The motors and belts on a robot's outer arm need a cover, 500 a year. Datum: elbow axis at the arm's underside, quill at x = -400 mm.

The cover stands on a rim at z = 65, rounded to 97 mm radius at the elbow and 79 mm at the quill. M4 screws come up through posts inside the rim, level with it, at (-450, ±37). From x = -300 to -70 a lip stands on each flank of the rim, 2.5 mm high and 3.5 mm in from the edge, and keeps the cover off the belts when a hand pushes it. A steel deck at z = 240 has M4 threads at x = -22 and -100, y = ±29. On it are a 58 mm conduit fitting at x = 24 and user outlets from x = -120 to -10, within y = ±24 and up to 13 mm high, which should lie below the cover's top. Two 60 mm square motors reach z = 216 at (-133, -42) and z = 223 at (-133, 42).

At the quill a 47 mm nut comes down to z = 136, above a fixed cup, 54 mm across from z = 114 to 131. Fingers mustn't reach the belts there. Live motor leads run inside.

The cover has to be light, closed round moving belts and safe beside live leads, so I use flame-retardant ABS with a 3 mm wall. It is injection moulded. A thermoformed shell couldn't include the screw bosses and the inner sleeve at the quill.

The skirt follows the rim. Above a crease the shell steps in by 3.5 mm and rises to a crowned roof, about 260 mm high near the elbow, at the edge of the well. It falls toward the quill, where the belts need less height. The sides lean inward by 2.2° at the elbow and 5° at the tip, which also releases them from the mould.

The outlets lie in a well whose floor rests on the deck and takes four screws. Two bosses near the tip hold threaded inserts.

At the quill a boss with a 54 mm bore lets the nut dip in. It continues inside as a sleeve down to z = 119, with only 1.3 mm to the cup at its lower end, so a finger can't pass.

CAD program (CadQuery, mm):

```python
"""Hood."""

import math
import cadquery as cq

OUTER_LENGTH = 400
FRAME_H = 65
ELBOW_R = 97
TIP_R = 79
QUILL_X = -OUTER_LENGTH
HOOD_WALL, HOOD_LEDGE, HOOD_SHOULDER, HOOD_LEAN = 3, 3.5, 13, (2.2, 5)
HOOD_ROOF = [(110, 240, 14), (50, 254, 17), (-10, 263, 20), (-70, 264, 22), (-130, 255, 23), (-190, 237, 25),
             (-250, 213, 28), (-310, 187, 30), (-370, 161, 31), (-430, 130, 30), (-490, 60, 16)]  # x, ridge, drop at 80 to the side
HOOD_CREASE = [(110, 199), (36, 201), (-10, 201), (-56, 199), (-103, 194), (-149, 181), (-196, 156), (-219, 143),
               (-265, 123), (-312, 109), (-358, 99), (-404, 92), (-451, 88), (-490, 87)]
BOSS_D, BOSS_BORE, BOSS_TOP, BOSS_BLEND = 60, 54, 190, 5
SLEEVE_Z = 119  # the boss runs on inside, round the fixed cup, and keeps fingers from the belts
FITTING_X, DECK_Z = 24, 240
WELL_R, WELL_FRONT, WINDOW_HALF, AIR_WINDOW = 38, -97, 22, ((-91, -37), 27)  # well for the user outlets, and the window in its floor, wider round the air outlets
HOOD_POSTS = [(-450, -37), (-450, 37)]


def tan(degrees):
    return math.tan(math.radians(degrees))


def polar(r, degrees):
    return r * math.cos(math.radians(degrees)), r * math.sin(math.radians(degrees))


def shifted(points, by):
    return [(x + by[0], y + by[1]) for x, y in points]


def grid(xs, ys):
    return [(x, y) for x in xs for y in ys]


def top(z):
    return cq.Workplane("XY", origin=(0, 0, z))


def rear(x):
    return cq.Workplane("YZ", origin=(x, 0, 0))


def cone(bottom, upper, height, foot):
    return cq.Workplane(obj=cq.Solid.makeCone(bottom, upper, height, cq.Vector(*foot)))


def wrap(circles, z):
    """The outline of a string drawn anticlockwise round circles (x, y, radius)."""
    pairs = list(zip(circles, circles[1:] + circles[:1]))
    normals = [math.degrees(math.atan2(b[1] - a[1], b[0] - a[0]) - math.acos((a[2] - b[2]) / math.dist(a[:2], b[:2]))) for a, b in pairs]
    on = lambda circle, angle: shifted([polar(circle[2], angle)], circle)[0]
    outline = top(z).moveTo(*on(circles[0], normals[-1]))
    for (a, b), before, after in zip(pairs, normals[-1:] + normals, normals):
        outline = (
            outline
            .threePointArc(on(a, before + (after - before) % 360 / 2), on(a, after))
            .lineTo(*on(b, after))
        )
    return outline.close().val()


def plan(z, elbow_in, tip_in):
    return wrap([(0, 0, ELBOW_R - elbow_in), (QUILL_X, 0, TIP_R - tip_in)], z)


WELL_SCREWS = grid((-22, -100), (-29, 29))


def hood_wall(inset, z0):
    outlines = [plan(z, *(inset + (z - FRAME_H) * tan(lean) for lean in HOOD_LEAN)) for z in (z0, 280)]
    return cq.Workplane(obj=cq.Solid.makeLoft(outlines, True))


def hood_roof(wall):
    """All that lies under the crowned roof, or under its inner face."""
    sections, half = [], 105
    for k, (x, ridge, drop) in enumerate(HOOD_ROOF):
        before, after = HOOD_ROOF[max(k - 1, 0)], HOOD_ROOF[min(k + 1, len(HOOD_ROOF) - 1)]
        fall = (after[1] - before[1]) / (after[0] - before[0])
        crown = ridge - wall * math.hypot(1, fall)
        sag = (crown - ridge + drop + wall * math.hypot(1, fall, drop / 40)) * (half / 80) ** 2
        section = (
            rear(x)
            .bezier([(-half, crown - sag), (0, crown + sag), (half, crown - sag)])
            .lineTo(half, 0)
            .lineTo(-half, 0)
            .close()
        )
        sections.append(section.val())
    return cq.Workplane(obj=cq.Solid.makeLoft(sections))


def well(grow, z0):
    """The well round the conduit fitting and the outlets, from its floor up."""
    outlines = [wrap([(FITTING_X, 0, r), (WELL_FRONT, 0, r)], z) for z, r in ((z0, WELL_R - 2 + grow), (z0 + 35, WELL_R + 2 + grow))]
    return cq.Workplane(obj=cq.Solid.makeLoft(outlines, True))


def round_top(body, radius):
    """Fillet all round the face that looks up."""
    upper = max(body.faces().vals(), key=lambda f: f.normalAt().z)
    return body.newObject(upper.Edges()).fillet(radius)


def hood_body(wall):
    """The hood's outside (wall 0) or the room in it: a crowned shell, set back above the crease from a skirt."""
    rim = FRAME_H - bool(wall)
    under_crease = (
        cq.Workplane("XZ", origin=(0, ELBOW_R + 10, 0))
        .spline([(x, z - 1.1 * wall) for x, z in HOOD_CREASE])
        .lineTo(HOOD_CREASE[-1][0], 0)
        .lineTo(HOOD_CREASE[0][0], 0)
        .close()
        .extrude(2 * ELBOW_R + 20)
    )
    skirt = hood_wall(wall, rim).intersect(under_crease)
    if not wall:
        skirt = round_top(skirt, 4)

    body = hood_wall(HOOD_LEDGE + wall, rim + 3).intersect(hood_roof(wall))
    body = round_top(body, HOOD_SHOULDER - wall).union(skirt)
    if wall:
        body = body.cut(well(wall, DECK_Z))
        for x, y in HOOD_POSTS:  # screw bosses
            body = (
                body
                .cut(cone(4.8, 5.3, 50, (x, y, FRAME_H - 1)))
                .union(top(FRAME_H - 1).moveTo(x, y).circle(2.5).extrude(10))
                .union(cone(2.4, 1.9, 39, (x, y, FRAME_H - 1)))
            )
        sleeve = (QUILL_X, 0, SLEEVE_Z)
        return (
            body
            .cut(cone(BOSS_D / 2 - 0.1, BOSS_D / 2 + 1.2, BOSS_TOP - SLEEVE_Z, sleeve))
            .union(cone(BOSS_BORE / 2 + 1.3, BOSS_BORE / 2, BOSS_TOP + 1 - SLEEVE_Z, sleeve))
        )

    # the blend runs where the boss meets the roof
    foot = cq.selectors.BoxSelector(
        (QUILL_X - 42, -42, BOSS_TOP - 75), (QUILL_X + 42, 42, BOSS_TOP - 1), boundingbox=True
    )
    body = (
        body
        .union(cone(BOSS_D / 2 + 0.9, BOSS_D / 2, 68, (QUILL_X, 0, BOSS_TOP - 68)))
        .edges(foot)
        .fillet(BOSS_BLEND)
        .cut(well(0, DECK_Z + HOOD_WALL))
    )
    (x0, x1), half = AIR_WINDOW
    depth = HOOD_WALL + 2
    window = (
        top(DECK_Z - 1)
        .moveTo((FITTING_X + WELL_FRONT) / 2 - 13, 0)
        .rect(FITTING_X - WELL_FRONT + 26, 2 * WINDOW_HALF)
        .extrude(depth)
        .edges("|Z")
        .fillet(8)
    )
    air_window = (
        top(DECK_Z - 1)
        .moveTo((x0 + x1) / 2, 0)
        .rect(x1 - x0, 2 * half)
        .extrude(depth)
        .edges("|Z")
        .fillet(4)
    )
    return (
        body
        .cut(top(DECK_Z - 1).moveTo(FITTING_X, 0).circle(31).extrude(depth))
        .cut(window)
        .cut(air_window)
        .cut(top(DECK_Z - 1).pushPoints(WELL_SCREWS).circle(4.5 / 2).extrude(depth))
    )


result = hood_body(0).cut(hood_body(HOOD_WALL))
```
